This piece closes a small round bell for fishing rods and gives it its voice. The rear half is a 22 mm hemisphere in thin steel with a flat flange, 0.3 mm thick and 23.3 mm in diameter, flat from 22.6 mm outwards. A loose 6 mm steel ball is already inside when your piece goes on.

The two halves must be joined for good at a bench with a hand press, without solder, welding or extra pieces. The joint mustn't buzz when the ball strikes. The finished bell has to go into a space 27 mm wide.

Sound must get out and rainwater must drain, but the ball must never escape: keep every opening at least 1 mm smaller than it. The bell is shaken and knocked about for years, so openings shouldn't start cracks. 250,000 a year.

The flange on the rear half invites a folded seam. I draw a matching 22 mm hemisphere in 0.3 mm DC01, with a rim that stands upright until assembly and is then folded back over the flange. The fold laps 0.35 mm onto it, all the flat there is. Three thicknesses make a bead 0.9 mm thick and 24.2 mm across, well inside the 27 mm.

A slot 0.9 mm wide runs over the crown. It frees the two sides of the dome to vibrate, and it lets sound out and water drain. It ends 56 degrees either side of the crown in 3.4 mm holes, because a slot with sharp ends could crack under the ball's blows. The holes are 2.6 mm smaller than the ball.

Slot and holes are pierced after drawing, since they would pull out of shape in the draw. The shell is zinc-plated while still open, and the soft plating then goes through the fold with the steel.

The model, in OpenSCAD:

```openscad
// Front shell.

$fn = 96;

BELL_R = 11;
SEAM_R = 12.1; // the seam's bead is a flat fold of three thicknesses
SHELL_T = 0.3;
SEAM_ROOT = 0.3; // blend from dome to flange
FLANGE_R = SEAM_R - 1.5 * SHELL_T; // edge of the rear shell, inside the fold
FOLD_LAP = 0.35;
SLOT_W = 0.9;
SLOT_HOLE_D = 3.4;
SLOT_REACH = 56; // degrees from the crown to each end hole
SLOT_TURN = 56; // degrees from the x-axis to the slot
SLOT_L = 2 * BELL_R * sin(SLOT_REACH);

// Points of an arc from angle a to angle b, without its start
function arc(centre, r, a, b, steps) = [
    for (i = [1 : steps])
        let (t = a + (b - a) * i / steps)
        centre + r * [cos(t), sin(t)]
];

function reversed(points) = [for (i = [len(points) - 1 : -1 : 0]) points[i]];

// Outside (inset 0) or inside (inset SHELL_T) of the front shell, from the flange's edge to the crown
function front_form(inset) =
    let (
        r = BELL_R - inset,
        face = inset - 1.5 * SHELL_T,
        root = SEAM_ROOT + inset,
        // Centre of the blend, which touches both the dome and the flange
        y = face - root,
        x = sqrt(pow(r + root, 2) - pow(y, 2)),
        angle = atan2(y, x)
    )
    concat(
        [[FLANGE_R, face], [x, face]],
        arc([x, y], root, 90, 180 + angle, 8),
        arc([0, 0], r, angle, -90, 36)
    );

module dome_profile() {
    polygon(concat(front_form(0), reversed(front_form(SHELL_T))));
}

// The rim is folded back over the rear shell's flange
module fold_profile() {
    polygon(concat(
        [[FLANGE_R - FOLD_LAP, SHELL_T / 2], [FLANGE_R, SHELL_T / 2]],
        arc([FLANGE_R, 0], SHELL_T / 2, 90, -90, 12),
        [[FLANGE_R, -1.5 * SHELL_T]],
        arc([FLANGE_R, 0], 1.5 * SHELL_T, -90, 90, 16),
        [[FLANGE_R - FOLD_LAP, 1.5 * SHELL_T]]
    ));
}

module slot() {
    rotate([0, 0, SLOT_TURN]) {
        for (side = [1, -1])
            rotate([0, side * SLOT_REACH, 0])
                translate([0, 0, -BELL_R - 1])
                    cylinder(d = SLOT_HOLE_D, h = BELL_R + 1);
        translate([-SLOT_L / 2, -SLOT_W / 2, -BELL_R - 1])
            cube([SLOT_L, SLOT_W, BELL_R + 1]);
    }
}

difference() {
    rotate_extrude($fn = 144)
        union() {
            dome_profile();
            fold_profile();
        }
    slot();
}
```
